On an exoskeleton's left foot, a bar folds down beside the shoe in a squat. This piece keeps the shoe out of the bar and holds the stop for the sprung tread plate. One is needed a year.

Datum: the sole plate's top, 150 mm behind the toe hinge, in the ankle's vertical plane.

- Sole: M4 screws come up from below at 12 mm ahead and behind, 11 mm inboard, and at 0, 1 mm outboard.
- Folding bar: inner face 24.25 mm outboard. It swings about a pin 100 mm behind and 27 mm up. A cord crosses it 200 mm from that pin; stay clear of the cord.
- Tread edge: 11 mm outboard.
- Stop: a sleeve 12 mm in diameter and 21 mm long, centred 12 mm ahead and 40 mm up, pointing inboard. It must lap the tread by 10 mm and takes 460 N upward.
- A 7 mm cord hole, 10 mm behind and 18 mm up.

A screwed foot and an upright fender make an angle, so I laser cut 4 mm S235 and bend it once. Threads are tapped in the steel, which saves nuts above the sole.

The web's outer face stands 22.65 mm outboard, 1.6 mm inside the folding bar. From its inner face at 18.65 mm, the 21 mm sleeve laps the tread by 13 mm.

The fender slopes up toward the toe at about 42°. Its end is square to a line that rises at 23° from the bar's pin, and lies 188 mm from that pin, so the cord passes its tip. It reaches about 107 mm above the sole and is only a screen; the bar doesn't land on it. Its tip lies beside the wearer's forefoot, where two bare corners, the upper one an acute 74°, could cut skin or catch a trouser leg. So I round both to 5 mm, and have the fender's edges broken by 0.5 mm before painting.

The stop loads the web across its thin side. 460 N at 16.4 mm from its middle plane is 7.5 N m. Beside the 7 mm cord hole, 33 mm of width remain, which gives 85 MPa. The stop's own hole is tapped M6. The piece is painted.

The part in CadQuery (millimetres):

```python
"""Squat rest left."""

import math
import cadquery as cq

HEEL_RISE = 9  # unworn, the heel springs hold the treads against their stops
TUBE = 28
FOOT_BAR = 238
BAR = 4
CORD_AT = (38, 6)
RAIL_HEIGHT = 10
RAIL_GROOVE = 12
RAIL_SEAT = math.sqrt(TUBE**2 - RAIL_GROOVE**2) / 2
RAIL_FACE = RAIL_SEAT + RAIL_HEIGHT
FOOT_PLATE = 4
RUBBER = 2
LEAF = 2
LEAF_CURL = 2.1
TOE_GAP = LEAF + LEAF_CURL
SOLE_TOP = RUBBER + FOOT_PLATE
HEEL_X, HEEL_Z, BRACKET_WIDTH, BRACKET_REACH, BRACKET_BEND = 250, 33, 40, 40, 4
BRACKET_SCREWS = [(-12, -11), (12, -11), (0, 1)]
REST_X, REST_SLOPE, REST_WIDTH, REST_GAP = 150, 23, 20, 12
REST_ROUND = 5  # at the tip's corners; the fender's edges, drawn sharp, are broken by 0.5 before painting
TREAD_STOP = 12
TREAD_STOP_X = 142
BRACKET_KNEE = BAR + BRACKET_BEND  # from the outer face, or from the underside, to the end of the bend


def turned(x, y, angle):
    """The vector (x, y), turned counterclockwise by an angle in degrees."""
    a = math.radians(angle)
    return cq.Vector(x * math.cos(a) - y * math.sin(a), x * math.sin(a) + y * math.cos(a))


REST_TIP = cq.Vector(HEEL_X - REST_X, HEEL_Z - SOLE_TOP) + turned(CORD_AT[0] + REST_GAP - FOOT_BAR, 0, -REST_SLOPE)
TREAD_STOP_AT = turned(TREAD_STOP_X, TOE_GAP + FOOT_PLATE + TREAD_STOP / 2, HEEL_RISE) + cq.Vector(-REST_X, TOE_GAP)


def squat_rest_web():
    """A fender that keeps the shoe out of the folding bars in a squat, and carries the tread's stop. The cord and the joint at the bar's far end pass its tip and put no load on it."""
    half = BRACKET_WIDTH / 2
    tip = [REST_TIP + turned(0, s * REST_WIDTH / 2, -REST_SLOPE) for s in (1, -1)]
    return [(-half, BRACKET_KNEE), (half, BRACKET_KNEE), (half, 24), (0, 54), *((p.x, p.y) for p in tip), (-half, 34)]


REST_WEB_HOLES = [(TREAD_STOP_AT.x, TREAD_STOP_AT.y, 6)]
REST_CORD = (10, 18, 7)


def foot_angle(web, holes):
    """An angle that is screwed to the sole; its web's outer face is at y = RAIL_FACE. Outboard is +y here; the left one is mirrored at the end."""
    knee = RAIL_FACE - BRACKET_KNEE
    c = math.sqrt(0.5)
    foot = (
        cq.Workplane("YZ")
        .moveTo(RAIL_FACE - BRACKET_REACH, 0)
        .lineTo(knee, 0)
        .threePointArc((knee + BRACKET_KNEE * c, BRACKET_KNEE * (1 - c)), (RAIL_FACE, BRACKET_KNEE))
        .lineTo(RAIL_FACE - BAR, BRACKET_KNEE)
        .threePointArc((knee + BRACKET_BEND * c, BRACKET_KNEE - BRACKET_BEND * c), (knee, BAR))
        .lineTo(RAIL_FACE - BRACKET_REACH, BAR)
        .close()
        .extrude(BRACKET_WIDTH / 2, both=True)
    )
    screws = cq.Workplane("XY").pushPoints(BRACKET_SCREWS).circle(4 / 2).extrude(BAR)
    outer = cq.Workplane("XZ", origin=(0, RAIL_FACE, 0))
    plate = outer.polyline(web).close().extrude(BAR)
    for x, y, d in holes:
        plate = plate.cut(outer.center(x, y).circle(d / 2).extrude(BAR, combine=False))
    return foot.cut(screws).union(plate)


result = (
    foot_angle(squat_rest_web(), [*REST_WEB_HOLES, REST_CORD])
    .edges("|Y")
    .sort(lambda e: e.Center().x)[:2]
    .fillet(REST_ROUND)  # the tip, beside the wearer's forefoot
    .mirror("XZ")
)
```
